Design the rail that holds cable trays and clamps on outdoor walls inland, where scratches cannot be touched up; 400,000 are needed a year, each at most 380 g, 270 mm long and 25 mm deep. Measured from the first fixing, M12 rods with 24 mm washers stand at 0, 50, 100, 150 and 200 mm, each up to 6 mm out along the line, while on the open side flat fittings lie across the rail's 41.3 mm width and sprung nuts (34 to 35 × 20 × 9 mm) enter lengthwise, turn a quarter, stop on two square corners and grip two edges 22 mm apart and 7 mm behind the fittings' plane. One nut may hang 1,000 N midway between the end rods, and its bolt, at 25 Nm, squeezes each edge toward the fitting with 6,250 N.

The squeeze on the gripped edges decides the thickness. Each wall curls through 160 degrees into a lip that the nut loads 3.4 mm inboard of the crown, a moment of 21,250 Nmm. Stainless steel 304 strip, 2 mm thick, relies here on the load spreading along the rail and on the hardness that cold forming adds, so it is not annealed afterwards. Bare 304 also needs no touching up.

At this volume the section is roll formed from strip punched flat. Inside radii are 2 mm at the web and 2.25 mm in the curl, no tighter than the strip thickness.

The 21 mm depth leaves 11.9 mm between lips and web, so a 9 mm nut has 2.9 mm behind it for its compressed spring. Walls 37.3 mm apart inside let the nut lie across but stop its square corners.

Five slots, 28 × 14 mm, let an M12 rod sit 8 mm either way. The end bridges are 8 mm and 4 mm; the 4 mm one is the weak spot in handling.

CAD program (build123d, mm):

```python
"""Channel. Roll-formed strip, web up, running along +y from its front end."""

from math import cos, radians, sin
from build123d import *

WIDTH = 41.3
HEIGHT = 21
MOUTH = 22.2
THICKNESS = 2
CORNER_RADIUS = 2  # inside, between web and wall
CURL_RADIUS = 2.25  # inside, between wall and lip
LIP_LEAN = 20  # degrees from the wall, toward the mouth
SLOT_COUNT = 5
SLOT_LENGTH = 28
SLOT_WIDTH = 14
SLOT_PITCH = 50
FRONT_BRIDGE = 8  # web between the cut end and the nearest slot
BACK_BRIDGE = 4
LENGTH = FRONT_BRIDGE + (SLOT_COUNT - 1) * SLOT_PITCH + SLOT_LENGTH + BACK_BRIDGE
CORNER_OUTSIDE = CORNER_RADIUS + THICKNESS
CURL_OUTSIDE = CURL_RADIUS + THICKNESS
CURL_ANGLE = 180 - LIP_LEAN
CURL_WIDTH = CURL_OUTSIDE * (1 + cos(radians(LIP_LEAN)))
LIP_LENGTH = ((WIDTH - MOUTH) / 2 - CURL_WIDTH) / sin(radians(LIP_LEAN))
SLOT_CENTRES = [FRONT_BRIDGE + SLOT_LENGTH / 2 + i * SLOT_PITCH for i in range(SLOT_COUNT)]

with BuildPart() as channel:
    # Half of the section: web, wall, curl and lip, thickened inward and mirrored.
    with BuildSketch(Plane.XZ):
        with BuildLine():
            wall_foot = (WIDTH / 2, CURL_OUTSIDE)
            FilletPolyline((0, HEIGHT), (WIDTH / 2, HEIGHT), wall_foot, radius=CORNER_OUTSIDE)
            curl = JernArc(wall_foot, tangent=(0, -1), radius=CURL_OUTSIDE, arc_size=-CURL_ANGLE)
            PolarLine(curl @ 1, LIP_LENGTH, angle=90 + LIP_LEAN)
            offset(amount=THICKNESS, side=Side.LEFT)
        make_face()
        mirror(about=Plane.YZ)
    extrude(amount=LENGTH, dir=(0, 1, 0))

    # Slots through the web.
    with BuildSketch(Plane.XY.offset(HEIGHT)):
        with Locations([(0, y) for y in SLOT_CENTRES]):
            SlotOverall(SLOT_LENGTH, SLOT_WIDTH, rotation=90)
    extrude(amount=-THICKNESS, mode=Mode.SUBTRACT)

result = channel.part
```
